In the elbow of a welding robot a small motor turns a hollow sleeve through one pair of spur gears, and this is the gear on the sleeve. The motor's pinion has 33 teeth of module 2, is 14 mm wide and lies 92 mm from the sleeve's axis; the sleeve's seat is 44.98 mm across, with a shoulder in front, a circlip 14 mm behind it and a parallel key 4 mm wide, 12 mm long and 1.5 mm proud. It carries up to 7 N m at 3,300 rpm in semi-fluid grease, turns in a bore of 127 mm, and must come off again for service; 60 are needed a year.

Module 2 and a centre distance of 92 mm leave 59 teeth for this gear. It is 122 mm across the tips and clears the bore by 2.5 mm all round. The width is 14 mm, which fills the space between shoulder and circlip and matches the pinion.

The load is small: 7 / 0.059 = 119 N at the teeth. Speed is the harder part, about 20 m/s at the pitch circle, so wear and noise decide. I take 42CrMo4, turned, broached, hobbed and hardened, with the bore then ground so that the teeth run true to the sleeve, and the pair lapped in last. A backlash allowance of 0.12 mm leaves room for grease and heat.

The bore is 45 mm, a sliding fit with lead-ins at both ends, so the wheel can be drawn off. A through keyway 4 mm wide takes the torque, with 0.3 mm free above the key so that it cannot push the wheel off centre.

CAD program (CadQuery, mm):

```python
"""J4 wheel."""

import math
import cadquery as cq

KEY = (4, 1.5)  # DIN 6885: wide, proud; the hollow 45 takes a small key
LEAD_IN = 0.5
BACKLASH = 0.12
KEY_ROOM = 0.3
SPUR_MODULE = 2
J4_TEETH = (33, 59)
J4_GEAR_X = (63, 77)
J4_WHEEL_BORE = 45


def flank(module, teeth, backlash):
    """Radii and half angles up the flank of a 20 degree involute tooth."""
    pitch, base = module * teeth / 2, module * teeth / 2 * math.cos(math.radians(20))
    involute = lambda r: math.tan(a := math.acos(min(base / r, 1))) - a
    root, tip = pitch - 1.25 * module, pitch + module
    low = max(base, root + 0.25 * module)
    radii = [root, low, (2 * low + pitch) / 3, pitch, (pitch + tip) / 2, tip]
    return [(r, (math.pi * module / 2 - backlash) / (2 * pitch) + involute(pitch) - involute(r)) for r in radii]


def spur(module, teeth, width, backlash=BACKLASH):
    side = flank(module, teeth, backlash)
    at = lambda r, a: (r * math.cos(a), r * math.sin(a))
    profile = cq.Workplane("XY")
    for k in range(teeth):
        middle = math.tau * k / teeth
        up, down = ([at(r, middle + s * a) for r, a in side] for s in (-1, 1))
        profile = profile.lineTo(*up[0]) if k else profile.moveTo(*up[0])
        profile = (
            profile.lineTo(*up[1])
            .threePointArc(up[2], up[3])
            .threePointArc(up[4], up[5])
            .lineTo(*down[5])
            .threePointArc(down[4], down[3])
            .threePointArc(down[2], down[1])
            .lineTo(*down[0])
        )
    return profile.close().extrude(width)


wide = J4_GEAR_X[1] - J4_GEAR_X[0]
key_wide, proud = KEY

wheel = spur(SPUR_MODULE, J4_TEETH[1], wide).faces(">Z").workplane().hole(J4_WHEEL_BORE)

# The bore's rims are the only long round edges
wheel = wheel.edges("%CIRCLE").filter(lambda e: e.Length() > 2 * J4_WHEEL_BORE).chamfer(LEAD_IN)

keyway = cq.Workplane("XY").box(
    J4_WHEEL_BORE / 2 + proud + KEY_ROOM, key_wide, wide, centered=(False, True, False)
)

result = wheel.cut(keyway)
```
